Please design the cover that closes the rear of a 65 mm robot joint and protects its drive board; 5,000 a year. Datum: the plane where it meets the housing, measured rearwards, with 7.2 mm of room; angles run counter-clockwise, seen from the front.

The housing has a 58.4 mm recess, 0.8 deep, and a 3 mm clocking hole in its floor, 24 mm from the axis at 270°. The 55 mm board, cut straight at y = -21.3, lies from 0 to 1.6; its parts need 4 mm more. Two sockets, 13.3 wide and 9 long, stand 5.2 high on it, centred at x = ±9.8, with mouths at y = -23 facing -y. Three M2 x 8 cap screws, at 54, 198 and 342° on a 35 mm circle, help to hold cover and board against pads that push with up to 90 N. The board keeps an 8 mm circle round each of them free of parts.

A clamp passes over eight 23.5° lugs, 65 over 60.2 mm, at 270° and at 90° plus steps of ±42.5°. Continue their outline. The board reaches 90 °C.

The board's heat and the screw load call for a stiff, heat-resistant plastic, and 5,000 a year pay for a mould: PA6-GF30, with 1.2 mm walls and 2° of draft.

The cover is a shallow cone, 6.2 mm deep, that widens from 51.8 to 60.2 mm, so it stays inside the clamp's root diameter. Eight ears, 1 mm thick, continue the housing's lugs. A 58.1 mm spigot centres the cover with 0.3 mm of play, and a 2.7 mm peg clocks it.

The sockets end only 0.4 mm from the rear face, less than a wall, so their bays run right through it. Two gaps in the spigot let their outer corners pass. The screws sit in wells whose 1.6 mm floors rest on the board, so the screws clamp the board directly and don't bend the cover. One ear carries a small notched block.

The model, in build123d:

```python
"""Rear cover. Its origin is the middle of its rear face, and z runs toward the front: the brief's datum is at z = 7.2."""

from math import cos, dist, radians, sin, sqrt, tan
from build123d import *

BODY_D = 65
EAR_Z = 7.2
EAR_ROOT_D = 60.2
EAR_ANGLE, EAR_PITCH, EAR_FILLET, EAR_CORNER, BLOCK_AT, PORTS_AT = 23.5, 42.5, 1.05, 0.6, 90, 270
EARS = [*(BLOCK_AT + k * EAR_PITCH for k in range(-3, 4)), PORTS_AT]
REAR_Z, SPIGOT_D = 8, 58.4  # a recess, which centres the cover
SCREW_CIRCLE = 35
BOARD_SCREWS = (126, 270)
COVER_SCREWS = (54, 198, 342)
PEG_R = 24
PEG_D = 2.7
PEG_H = 1.2
PEG_CORE_D = 1.4
BOARD_T = 1.6
BOARD_Z = EAR_Z
PORT_W = 13.3
PORT_L = 9
PORT_X = 9.8
PORT_Y = -23
COVER_EAR_T, BLOCK_H, BLOCK_NOTCH = 1, 1.3, 4.5
COVER_WALL, COVER_FACE_D, COVER_BORE, COVER_PLAY, DRAFT = 1.2, 51.8, 56.2, 0.3, 2
SPIGOT_GAP, SPIGOT_GAP_AT = 7, 34  # lets the ports' outer corners pass
WELL_D = 4.4
WELL_BOSS_D = 6.4
WELL_HOLE_D = 2.4
WELL_FLOOR = 1.6
BASE = (Align.CENTER, Align.CENTER, Align.MIN)


def polar(r, angle):
    return r * cos(radians(angle)), r * sin(radians(angle))


def chamfered(profile):
    """The profile as (radius, z) points, each chamfer as two."""
    corners, points = [(c[0] / 2, c[1]) for c in profile], []
    for k, here in enumerate(corners):
        if len(profile[k]) == 2:
            points.append(here)
            continue
        for other in (corners[k - 1], corners[(k + 1) % len(corners)]):
            share = profile[k][2] / dist(here, other)
            points.append(tuple(a + (b - a) * share for a, b in zip(here, other)))
    return points


def section(profile):
    """Half section of a turned piece, ready to revolve about z."""
    with BuildSketch(Plane.XZ) as half:
        with BuildLine():
            Polyline(chamfered(profile), close=True)
        make_face()
    return half.sketch


def sector(inner_d, outer_d, angle):
    """Part of a ring, centred on +x."""
    with BuildSketch() as part_ring:
        with BuildLine():
            inner, outer = (CenterArc((0, 0), d / 2, -angle / 2, angle) for d in (inner_d, outer_d))
            Line(inner @ 0, outer @ 0)
            Line(inner @ 1, outer @ 1)
        make_face()
    return part_ring.sketch


def at_diameter(shapes, d):
    return [v for v in shapes if abs(sqrt(v.X ** 2 + v.Y ** 2) - d / 2) < 0.001]


def lugged(root_d, tip_d, angle, places, root_r, tip_r):
    """A disc with lugs round it."""
    lug = sector(root_d - 2, tip_d, angle)
    with BuildSketch() as disc:
        Circle(root_d / 2)
        with Locations([Rot(0, 0, a) for a in places]):
            add(lug)
        fillet([v for v in at_diameter(disc.vertices(), root_d) if abs(v.Y) > 0.001], root_r)
        fillet(at_diameter(disc.vertices(), tip_d), tip_r)
    return disc.sketch


SCREWS = [polar(SCREW_CIRCLE / 2, a) for a in BOARD_SCREWS + COVER_SCREWS]
PEG = polar(PEG_R, PORTS_AT)


def ear_outline():
    return lugged(EAR_ROOT_D, BODY_D, EAR_ANGLE, EARS, EAR_FILLET, EAR_CORNER)


COVER_RIM_Z = EAR_Z - COVER_EAR_T
SHELF_Z = REAR_Z - 0.2  # the end of the spigot
WELL_Z = BOARD_Z - BOARD_T


def cover_dome(inset, top):
    """The cover's cone, which stays behind the barrel's outline, cut back where the ports look out."""
    slope = (EAR_ROOT_D - COVER_FACE_D) / 2 / COVER_RIM_Z
    low, high = (COVER_FACE_D / 2 + slope * z - inset * sqrt(1 + slope ** 2) for z in (inset, top))
    with BuildPart() as dome:
        with Locations((0, 0, inset)):
            Cone(low, high, top - inset, align=BASE)
        with BuildSketch(Plane.YZ):
            Polygon((PORT_Y + inset, 0), (PORT_Y + inset - top * tan(radians(DRAFT)), top), (-BODY_D, top), (-BODY_D, 0), align=None)
        extrude(amount=BODY_D, both=True, mode=Mode.SUBTRACT)
        fillet(dome.faces().sort_by(Axis.Z)[0].edges(), 1.8 - inset)
    return dome.part


def cover_openings():
    """The two port bays, the three screw wells and the peg's core."""
    with BuildPart() as openings:
        with BuildSketch():
            with Locations([(x, PORT_Y + PORT_L / 2 - 0.1) for x in (-PORT_X, PORT_X)]):
                RectangleRounded(PORT_W + 4 * COVER_PLAY, PORT_L + 4 * COVER_PLAY, 0.4)
        extrude(amount=SHELF_Z, taper=DRAFT)
        with Locations(SCREWS[len(BOARD_SCREWS):]):
            Cone(WELL_D / 2 + 0.15, WELL_D / 2, WELL_Z - WELL_FLOOR, align=BASE)
            Cylinder(WELL_HOLE_D / 2, WELL_Z, align=BASE)
        with Locations((*PEG, COVER_RIM_Z)):
            Cone(PEG_CORE_D / 2, PEG_CORE_D / 2 - 0.1, SHELF_Z - COVER_RIM_Z, align=BASE)
    return openings.part


def cover_room():
    """What the cover leaves free for the board and its parts."""
    with BuildPart() as room:
        add(cover_dome(COVER_WALL, SHELF_Z))
        Cone(COVER_BORE / 2 - SHELF_Z * tan(radians(DRAFT)), COVER_BORE / 2, SHELF_Z, align=BASE, mode=Mode.INTERSECT)
        with Locations(SCREWS[len(BOARD_SCREWS):]):
            Cone(WELL_BOSS_D / 2 + 0.2, WELL_BOSS_D / 2, WELL_Z, align=BASE, mode=Mode.SUBTRACT)
        fillet([edge for wire in room.faces().sort_by(Axis.Z)[0].inner_wires() for edge in wire.edges()], COVER_WALL / 3)
    return room.part


def cover_body():
    spigot = SPIGOT_D - COVER_PLAY
    with BuildPart() as body:
        add(cover_dome(0, COVER_RIM_Z))
        with BuildSketch(Plane.XY.offset(COVER_RIM_Z)):
            add(ear_outline())
        extrude(amount=COVER_EAR_T)
        revolve(section([(0, EAR_Z), (spigot, EAR_Z), (spigot, SHELF_Z, 0.2), (0, SHELF_Z)]))
        with Locations([Pos(*polar(spigot / 2, a), EAR_Z) * Rot(0, 0, a) for a in (PORTS_AT - SPIGOT_GAP_AT, PORTS_AT + SPIGOT_GAP_AT)]):
            Box(SPIGOT_GAP, SPIGOT_GAP, SHELF_Z, align=BASE, mode=Mode.SUBTRACT)
        with Locations((*PEG, SHELF_Z)):
            Cone(PEG_D / 2, PEG_D / 2 - 0.15, PEG_H, align=BASE)
        with BuildSketch(Plane.XY.offset(COVER_RIM_Z)):  # the notched block on one ear
            add(sector(EAR_ROOT_D + 2 * EAR_FILLET, BODY_D + 1, EAR_ANGLE + 2), rotation=BLOCK_AT)
            add(ear_outline(), mode=Mode.INTERSECT)
            Rectangle(BLOCK_NOTCH, 2 * BODY_D, mode=Mode.SUBTRACT)
        extrude(amount=-BLOCK_H)
    return body.part


with BuildPart() as cover:
    add(cover_body())
    add(cover_room(), mode=Mode.SUBTRACT)
    add(cover_openings(), mode=Mode.SUBTRACT)

result = cover.part
```
